I need a leg for the tall support under the upper part of our incline conveyor. Two legs with welded rungs make one support.

Datum: the M10 pivot bolt at the top, 2,049 above the floor. A bracket under the bed takes this bolt and a second M10, 105 from it. The bracket tilts with the conveyor, by 6 to 15 degrees. The bed's underside lies 150 from the pivot, square to the bed, and the bracket's 4 mm foot is under it.

At the floor the leg slides into a channel-shaped socket, 103 wide inside and 483 high. The socket has five slots slanted at 45 degrees, 64 apart, the top one 44 below its upper edge. The installer must be able to lower the leg by 150 and lock it anywhere between.

Each leg carries 2 kN. Yearly need: 600.

A leg that is set on site needs flat faces for bolts, so it is an open channel, 102 x 45 in 4 mm S235, laser-cut and folded. It runs 1,880 below the pivot and 128 above.

Strength is ample: over 2 m the channel buckles at π² x 210,000 x 138,000 / 2,000² = 71 kN, against 2 kN.

At the top there is a round hole for the pivot and an arc slot at 105 radius, 15 degrees to either side, so one hole pattern suits every slope and both hands. At 15 degrees the leg's top corner still clears the bracket's foot by 9.

At the bottom are five slots at 64 pitch, slanted against those of the socket. Two slots that slant opposite ways cross at every height, so the bolt always finds a place. The slants alone don't hold the leg: under load a loose bolt runs sideways along both, and the leg sinks by up to 65. Clamping holds it, so each leg takes two M10 bolts of class 8.8, tightened to 45 N m. Each presses with about 45 / (0.2 x 0.010) = 22,500 N, and at a friction of 0.15 the two hold 2 x 0.15 x 22.5 = 6.75 kN, against 2 kN. The bed must be propped before they are loosened. At the lowest setting the leg ends about 19 above the floor.

The model, in build123d:

```python
"""Upper leg. The origin lies on the pivot bolt's axis, in the middle of the conveyor; the web's outer face is at X = 468.5, and Z points up."""

import math
from build123d import *

CLEAR = {4: 4.5, 5: 5.5, 6: 6.6, 8: 9, 10: 11, 12: 13.5, 16: 17.5}
SLOPE = 9.2
FOOT_HEIGHT = 1067  # bed top where the incline's length is counted from
ENTRY_HEIGHT = 1219
BED_10_L = 3048
BED_9_L = 2743
DRIVE_L = 1524
ENTRY_L = 2286
DRIVE_S = 305
BED_9_S = DRIVE_S + DRIVE_L
BED_10_S = (BED_9_S + BED_9_L, BED_9_S + BED_9_L + BED_10_L)
HEAD_S = BED_10_S[1] + BED_10_L
ENTRY_Y = 1400
TAIL_Y = ENTRY_Y + ENTRY_L
BED_X = 470
BED_D = 89
SEAT_X = 443
BED_10_ROLLER = 800
WALL_T = 2.5
WALL_X = BED_X + WALL_T
END_D = 170
END_SEATS = (155, 450)  # head plate under the head section, under the tail section
PLATE_TOP = -5
DRIVE_D = 410
DRIVE_SEATS = (200, 1250)
HITCH_Z = (900, ENTRY_HEIGHT + PLATE_TOP)
SLOPE_RANGE = (6, 15)
HITCH_SEAT = 1400
LEG_W, LEG_FLANGE, LEG_T = 102, 45, 4
LEG_X = WALL_X - LEG_T
LEG_TOP, LEG_CLAMP = 128, 105  # above the pivot bolt
HEAD_PIVOT = 150
LEG_TIES_X, LEG_TIES_Z = (430, 440, 450), (660, 120)  # holes for cable ties
SLOT_PITCH, SLOT_END, SLOTS, SLOT_TRAVEL, SLOT_SLANT = 64, 44, 5, 46, 45
HEAD_LEG_L, UPPER_LEG_L, MIDDLE_LEG_L, DRIVE_LEG_L, SHORT_LEG_L, TAIL_LEG_L = 2311, 1880, 1397, 584, 432, 737
BRACE_L = 1219
BRACE_PITCH = 38.1
BRACE_END = 15
BRACE_TOP = BRACE_END + BRACE_PITCH  # bolted by the second slot from the top and the fourth from the foot
BRACE_SPAN = BRACE_L - BRACE_TOP - BRACE_END - 3 * BRACE_PITCH
BRACE_Z = -135
BED_10_BRACE = BED_10_L - BED_10_ROLLER
BED_9_BRACE = 1719
STOP_Z = 560
STOP_SCREWS = 54
STOP_GLAND = (16, 16)
INCLINE = Pos(0, 0, FOOT_HEIGHT) * Rot(-SLOPE, 0, 0) * Rot(0, 0, 180)
LEVEL = Pos(0, 0, ENTRY_HEIGHT)


def on_incline(s, n):
    """The machine's y and z of a point s up the incline and n above its bed."""
    point = (INCLINE * Pos(0, s, n)).position
    return point.Y, point.Z


def folded(points, t, r=None):
    """Section of a sheet with one face on the line through points and its metal to the left; r is the inner radius."""
    r = r or t
    line = [Vector(*p) for p in points]
    ways = [(b - a).normalized() for a, b in zip(line, line[1:])]
    lefts = [Vector(-w.Y, w.X) for w in ways]
    other = [p + (a + b) * (t / (1 + a.dot(b))) for p, a, b in zip(line, [lefts[0], *lefts], [*lefts, lefts[-1]])]
    with BuildSketch() as section:
        Polygon(*line, *other[::-1], align=None)
        for k in range(1, len(line) - 1):
            turns_left = ways[k - 1].cross(ways[k]).Z > 0
            for corner, radius in ((line[k], r + t * turns_left), (other[k], r + t * (not turns_left))):
                fillet(section.vertices().sort_by_distance(corner)[0], radius)
    return section.sketch


def holes(points, d, travel=0, angle=0):
    """Round holes, or slots in which a bolt has that travel."""
    with BuildSketch() as pattern:
        with Locations(*points):
            if travel:
                SlotCenterToCenter(travel, d, rotation=angle)
            else:
                Circle(d / 2)
    return pattern.sketch


def arc_slot(centre, radius, start, sweep, d):
    with BuildSketch() as slot:
        with BuildLine(mode=Mode.PRIVATE):
            path = CenterArc(centre, radius, start, sweep)
        SlotArc(path, d)
    return slot.sketch


def side(x):
    """The upright plane along the belt at x; its sketches are in y and z."""
    return Plane.YZ.offset(x)


def across(y):
    """The upright plane across the belt at y; its sketches are in x and z, and it faces -Y."""
    return Plane.XZ.offset(-y)


def flat(z):
    return Plane.XY.offset(z)


def grid(centre, du, dv):
    return [(centre[0] + u, centre[1] + v) for u in sorted({-du / 2, du / 2}) for v in sorted({-dv / 2, dv / 2})]


SUPPORTS = {
    "head": (INCLINE * Pos(0, HEAD_S + END_SEATS[0], -END_D), "Head leg", HEAD_LEG_L),
    "upper": (INCLINE * Pos(0, BED_10_S[1], -BED_D), "Upper leg", UPPER_LEG_L),
    "middle": (INCLINE * Pos(0, BED_10_S[0], -BED_D), "Middle leg", MIDDLE_LEG_L),
    "drive": (INCLINE * Pos(0, DRIVE_S + DRIVE_SEATS[1], -DRIVE_D), "Drive leg", DRIVE_LEG_L),
    "short": (INCLINE * Pos(0, DRIVE_S + DRIVE_SEATS[0], -DRIVE_D), "Short leg", SHORT_LEG_L),
    "hitch": (Pos(0, HITCH_SEAT, HITCH_Z[0]), "Drive leg", DRIVE_LEG_L),
    "tail": (LEVEL * Pos(0, TAIL_Y + END_SEATS[1], -END_D), "Tail leg", TAIL_LEG_L),
}
PIVOTS = {name: (support[0] * Pos(0, 0, -HEAD_PIVOT)).position for name, support in SUPPORTS.items()}
BRACES = {"head": BED_10_S[1] + BED_10_BRACE, "middle": BED_9_S + BED_9_BRACE}


def brace_ends(support):
    """y and z of the bolts at the bed and at the leg."""
    y, z = on_incline(BRACES[support], BRACE_Z)
    leg_y = PIVOTS[support].Y
    return (y, z), (leg_y, z - math.sqrt(BRACE_SPAN**2 - (y - leg_y) ** 2))


def height_slots(first, step, angle, count=SLOTS):
    """Slanted slots; those of leg and boot cross at every height."""
    return holes([(0, first + k * step) for k in range(count)], CLEAR[10], SLOT_TRAVEL, angle)


length = UPPER_LEG_L
brace = None
stop = False

half, toe = LEG_W / 2, LEG_X - LEG_FLANGE
cuts = [holes([(0, 0)], CLEAR[10]), arc_slot((0, 0), LEG_CLAMP, 90 - SLOPE_RANGE[1], 2 * SLOPE_RANGE[1], CLEAR[10]), height_slots(SLOT_END - length, SLOT_PITCH, -SLOT_SLANT)]
if brace:
    cuts.append(holes([(0, brace_ends(brace)[1][1] - PIVOTS[brace].Z)], CLEAR[10]))
with BuildPart() as upright:
    extrude(flat(-length) * folded([(toe, -half), (LEG_X, -half), (LEG_X, half), (toe, half)], LEG_T), length + LEG_TOP)
    for cut in cuts:
        extrude(side(LEG_X) * cut, 2 * LEG_T, both=True, mode=Mode.SUBTRACT)
    if stop:
        station = (SEAT_X, STOP_Z - PIVOTS["drive"].Z)
        extrude(across(half) * holes(grid(station, 0, STOP_SCREWS), CLEAR[4]), LEG_T, mode=Mode.SUBTRACT)
        extrude(across(half) * holes([station], CLEAR[STOP_GLAND[0]]), LEG_T, mode=Mode.SUBTRACT)
        extrude(across(-half) * holes([(x, LEG_TIES_Z[0] - PIVOTS["drive"].Z) for x in LEG_TIES_X], CLEAR[4]), -LEG_T, mode=Mode.SUBTRACT)

result = upright.part
```
